Needed: 5,000 a year of the glass closure that ends a hollow stem inside a vacuum capacitor and carries three conductors through it. From the stem's end face as datum, the stem is a borosilicate tube 25 mm outside and 22 mm inside, and the conductors are 2 mm tungsten rods on a 15 mm circle, 120° apart, each already wearing a glass sleeve 3.5 mm across that runs from 3 to 11 mm. The rods support a 20 g electrode centred about 33 mm out, in any position, their welded feet begin at 19 mm, and the closure holds 1 bar from the stem side, stands a 400 °C bake and must pass a 32 mm opening.

Each rod needs a long, well-backed glass joint, while the rest only has to close a 25 mm tube. A solid plug 11 mm thick would do both, but it would cool unevenly against a 1.5 mm tube. So the form is a thin dome with three lobes, pressed hot in tungsten-sealing borosilicate, 4.0 ppm/K (listed as 3.3, the nearest grade), and annealed.

The dome is 5 mm high and hollowed to leave 1.5 mm, matching the stem at the seam. The lobes rise to 11 mm and are 9 mm wide at the base. They give each sleeve about 7.5 mm of glass along its length and at least 2.5 mm beside it, below the rounded top.

The lobes reach 12.4 mm from the axis, inside the stem's own outline, so they pass the opening. For pressing they have 1.5° of draft, 2 mm radii in the crotches and 3.5 mm round the top.

The part in FreeCAD (millimetres):

```python
"""Pinch. As melted down on the sleeves."""

import FreeCAD as App
import Part
from FreeCAD import Vector
import math

GLASS_T = 1.5
STEM_D = 25
PINCH_H, DOME_H, DOME_R = 11, 5, 4.5
LOBE_W, LOBE_REACH, LOBE_R, CROTCH_R, LOBE_DRAFT = 9, 12.4, 3.5, 2, 1.5
SLEEVE_D = 3.5
RODS = 3
ROD_CIRCLE = 15
ROD_TURNS = [App.Rotation(Vector(0, 0, 1), 360 / RODS * i) for i in range(RODS)]
ROD_SPOTS = [turn.multVec(Vector(ROD_CIRCLE / 2, 0, 0)) for turn in ROD_TURNS]


def dome(radius, height, round_r):
    """A cylinder with a rounded top rim."""
    body = Part.makeCylinder(radius, height)
    rim = [e for e in body.Edges if len(e.Vertexes) == 1 and abs(e.CenterOfMass.z - height) < 1e-3]
    return body.makeFillet(round_r, rim)


def star(inset, z):
    """Outline of the lobes at height z, drawn in by inset."""
    span = LOBE_REACH - LOBE_W / 2
    half_w = LOBE_W / 2 - inset
    half_angle = math.pi / RODS
    # The crotch arcs keep their centres at every inset
    crotch_y = LOBE_W / 2 + CROTCH_R
    crotch_x = crotch_y / math.tan(half_angle)
    crotch_mid = crotch_y / math.sin(half_angle) - CROTCH_R - inset

    edges = []
    for i, turn in enumerate(ROD_TURNS):
        following = ROD_TURNS[(i + 1) % RODS]
        a = turn.multVec(Vector(crotch_x, -half_w, z))
        b = turn.multVec(Vector(span, -half_w, z))
        tip = turn.multVec(Vector(span + half_w, 0, z))
        c = turn.multVec(Vector(span, half_w, z))
        d = turn.multVec(Vector(crotch_x, half_w, z))
        crotch = turn.multVec(Vector(crotch_mid * math.cos(half_angle), crotch_mid * math.sin(half_angle), z))
        e = following.multVec(Vector(crotch_x, -half_w, z))
        edges += [
            Part.LineSegment(a, b).toShape(),
            Part.Arc(b, tip, c).toShape(),
            Part.LineSegment(c, d).toShape(),
            Part.Arc(d, crotch, e).toShape(),
        ]
    return Part.Wire(edges)


def pinch_form():
    """A dome that closes the stem, with a lobe for each rod."""
    inset = PINCH_H * math.tan(math.radians(LOBE_DRAFT))
    lobes = Part.makeLoft([star(0, 0), star(inset, PINCH_H)], True, True)
    top_edges = [e for e in lobes.Edges if abs(e.CenterOfMass.z - PINCH_H) < 1e-3]
    lobes = lobes.makeFillet(LOBE_R, top_edges)
    return lobes.fuse(dome(STEM_D / 2, DOME_H, DOME_R)).removeSplitter()


hollow = dome(STEM_D / 2 - GLASS_T, DOME_H - GLASS_T, DOME_R - GLASS_T)
pinch = pinch_form().cut(hollow)
for spot in ROD_SPOTS:
    pinch = pinch.cut(Part.makeCylinder(SLEEVE_D / 2, PINCH_H + 2, spot - Vector(0, 0, 1)))

result = pinch.removeSplitter()
Part.show(result)
```
